- One of two blades of a drone's lifting rotor that turns anticlockwise seen from above. Rotor diameter: 1,092 mm.
- Thrust of the pair: 172 N at 2,800 rpm for the whole flight, 340 N near 3,900 rpm in bursts.
- It swings on a steel sleeve, 14 mm across and 18.5 mm long, 32 mm from the shaft's axis. Two 1.5 mm washers, 26 mm across, and a disc spring 1.5 mm high share the sleeve.
- The other blade's pivot is 64 mm away. Each blade must fold back by 88°.
- Sun, rain, fertiliser, grit.
- Four an aircraft, 8,000 a year; too many for hand lay-up at this product's price.

The sleeve leaves 18.5 - 3 - 1.5 = 14 mm for the eye, and I use all of it. The blade is PA6-GF30, injected from the root so that the glass lies along the pull. I estimate 5.8 kN at top speed, about 20 MPa over the net section of the 40 mm eye.

The shank starts about 39 x 12 mm and becomes an aerofoil 135 mm from the pivot, 87 mm wide and 4.9 mm thick. Its angle falls from 19° there to 6° at the tip, a steady pitch of about 360 mm a turn. The aerofoil stands 4 mm above the eye's mid-plane, so that centrifugal pull offsets part of the lift's bending.

A solid root would sink and form voids. Five 2.8 mm furrows core it from below, where they drain. Round the eye the outer furrow is met from above, leaving a 2.5 mm web midway, in the line of pull. The bore's edge needs a spin test.

The model, in CadQuery:

```python
"""Propeller blade CCW."""

from math import radians, tan
import cadquery as cq

EYE_D, EYE_T, EYE_BEVEL = 40, 14, (4, 1)
SPACER_D = 14
BLADE = [  # from the pivot: station, leading edge, trailing edge, pitch angle, thickness, edge land; 43 x 14 inch
    (3, 19.4, -19.4, 0, 13.2, 10), (25, 19, -19.5, 1.5, 12, 7.6), (45, 20, -23, 8, 10.2, 4.4), (70, 23, -34, 16, 8, 2), (100, 28, -50, 20, 5.9, 1),
    (135, 30, -57, 19, 4.9, 1), (180, 30, -56, 15, 4.5, 1), (235, 28, -50, 12, 4.4, 1), (295, 25, -43, 10, 4.2, 1), (355, 22, -36, 8.5, 3.8, 1),
    (415, 18, -30, 7, 3.3, 1), (460, 14, -25, 6.5, 2.8, 1), (492, 8, -22, 6, 2.3, 1), (514, -2, -20, 6, 1.6, 1)]
BLEND, CAMBER, BLADE_RISE = (25, 135), 0.35, 4  # the shank turns into the aerofoil, and rises in line with lift and centrifugal pull
FURROW_W, FURROW_PITCH, FURROW_STARTS, FURROW_SKIN, FURROW_DRAFT, EYE_WEB = 2.8, 6.7, (7.8, 12.5, 7.8), 3.4, 1.5, 2.5
BOTH = (1, -1)


def slope(angle):
    return tan(radians(angle))


def aerofoil(x, lead, trail, angle, thick, land):
    """A nearly flat-bottomed section about its pitched chord."""
    fullness = ((0, 0), (0.04, 0.42), (0.14, 0.82), (0.32, 1), (0.55, 0.85), (0.8, 0.45), (1, 0))
    skins, blend = [], min(max((x - BLEND[0]) / (BLEND[1] - BLEND[0]), 0), 1)
    for s in BOTH:
        share = 0.5 + s * CAMBER * blend
        across = [(lead + (trail - lead) * t, f) for t, f in fullness]
        skins.append([cq.Vector(x, y, BLADE_RISE * blend + y * slope(angle) + s * (land / 2 + share * f * (thick - land))) for y, f in across])
    upper, lower = skins
    steps = [t ** 0.8 for t, _ in fullness]
    return cq.Wire.assembleEdges([
        cq.Edge.makeSpline(upper, parameters=steps),
        cq.Edge.makeLine(upper[-1], lower[-1]),
        cq.Edge.makeSpline(lower, parameters=steps),
        cq.Edge.makeLine(lower[0], upper[0]),
    ])


def top(row, y):
    """Height of the upper skin of a blade section at y."""
    upright = cq.Edge.makeLine(cq.Vector(row[0], y, -50), cq.Vector(row[0], y, 50))
    inside = upright.intersect(cq.Face.makeFromWires(aerofoil(*row)))
    return max(v.Z for v in inside.Vertices())


def furrow_section(x, y, floor):
    """Round-bottomed, and open downward."""
    r, deep = FURROW_W / 2, 2 * EYE_T
    foot = r + deep * slope(FURROW_DRAFT)
    a, b, c, d = (cq.Vector(x, y + side, floor - FURROW_W / 2 - down) for side, down in ((foot, deep), (r, 0), (-r, 0), (-foot, deep)))
    return cq.Wire.assembleEdges([
        cq.Edge.makeLine(a, b),
        cq.Edge.makeTangentArc(b, b - a, c),
        cq.Edge.makeLine(c, d),
        cq.Edge.makeLine(d, a),
    ])


def along(y, *floors):
    return cq.Solid.makeLoft([furrow_section(x, y, z) for x, z in floors], True)


def half_turn(face, x, y):
    return cq.Solid.revolve(face, 180, cq.Vector(x, y, 0), cq.Vector(x, y, 1))


def blade_furrows():
    """From below, five furrows core the shank out to ribs under its skin. The outer two join round the eye and are met there from above, so that its web lies midway."""
    shank, fade, web = BLADE[1:4], BLADE[4], -EYE_WEB / 2

    def floors(y):
        return [(row[0], top(row, y) - FURROW_SKIN) for row in shank] + [(fade[0], top(fade, y) - fade[4] - 0.5)]

    turn = half_turn(cq.Face.makeFromWires(furrow_section(0, 2 * FURROW_PITCH, web)), 0, 0)
    lower, upper = [turn], [turn]
    for y in (2 * FURROW_PITCH, -2 * FURROW_PITCH):
        lower.append(along(y, (0, web), *floors(y)))
        upper.append(along(y, (0, web), (shank[0][0], -top(shank[0], y) - 0.5)))
    for x, y in zip(FURROW_STARTS, (FURROW_PITCH, 0, -FURROW_PITCH)):
        z = EYE_T / 2 - FURROW_SKIN
        side = cq.Solid.makeBox(2, 50, 100, cq.Vector(x - 1, y, -50))
        half = cq.Face.makeFromWires(furrow_section(x, y, z)).intersect(side).Faces()[0]
        lower += [half_turn(half, x, y), along(y, (x, z), *floors(y))]
    return lower, [part.mirror("XY") for part in upper]


def make_propeller_blade_ccw():
    r, h, (wide, deep) = EYE_D / 2, EYE_T / 2, EYE_BEVEL
    eye = (
        cq.Workplane("YZ")
        .polyline([(0, -h), (r - wide, -h), (r - 0.1, deep - h), (r, 0), (r - 0.1, h - deep), (r - wide, h), (0, h)])
        .close()
        .revolve(360, (0, 0, 0), (0, 1, 0))
    )
    bore = cq.Workplane("XY").circle(SPACER_D / 2 + 0.1).extrude(2 * EYE_T, both=True)
    blade = (
        cq.Workplane(obj=cq.Solid.makeLoft([aerofoil(*row) for row in BLADE]))
        .union(eye)
        .cut(bore)
    )
    for furrows in blade_furrows():
        blade = cq.Workplane(obj=blade.val().cut(*furrows).clean())
    return blade


result = make_propeller_blade_ccw()
```
